Our mixer travels on a skid, and this is the cross member on which it stands, one near each end. Two timber runners lie along the machine on top of the cross members. They are 200 mm wide and 75 mm high, with their centrelines 530 mm either side of the machine's.

A truck's forks, 50 mm thick, come in from the side between the two cross members and lift under the runners. The load is 2.2 t, half on each. Parts of the machine stick out up to 770 mm from its centreline, and they should not be what touches a wall. The whole must stay within 1.9 m of width. The skid is used once and may stand in the rain for a few days. Sixty a year.

For one journey, sawn pine is enough. The section is 145 mm wide and 60 mm high: the height is the gap for the forks, 10 mm more than they need.

The load goes straight down from runner to floor, so there's no bending to speak of. Each crossing carries about 5.4 kN on 200 × 145 mm, or 0.2 MPa.

The length is 1,651 mm. Each end stands 825 mm from the centreline, 55 mm beyond the machine's furthest part, so the timber meets a wall first.

Two 8 mm screws hold each crossing, set diagonally, 100 mm apart along the timber and 60 mm across it, so that the skid can't rack. They go in from below through 8.5 mm holes, countersunk so that no head stands on the floor.

CAD program (FreeCAD, mm):

```python
"""Bearer."""

import FreeCAD as App
import Part
from FreeCAD import Vector

SIDES = (-1, 1)
BEARER_L = 1651
BEARER_W = 145
BEARER_H = 60
RUNNER_X = 530
SKID_SCREW_D = 8
SKID_CLEAR = 8.5
SKID_SCREW_AT = ((-50, -30), (50, 30))  # about each crossing

bearer = Part.makeBox(BEARER_L, BEARER_W, BEARER_H, Vector(-BEARER_L / 2, -BEARER_W / 2, 0))
for s in SIDES:
    for x, y in SKID_SCREW_AT:
        at = Vector(s * RUNNER_X + x, y, 0)
        bearer = bearer.cut(Part.makeCylinder(SKID_CLEAR / 2, BEARER_H, at))
        bearer = bearer.cut(Part.makeCone(SKID_SCREW_D, 0, SKID_SCREW_D, at))

result = bearer
Part.show(result)
```
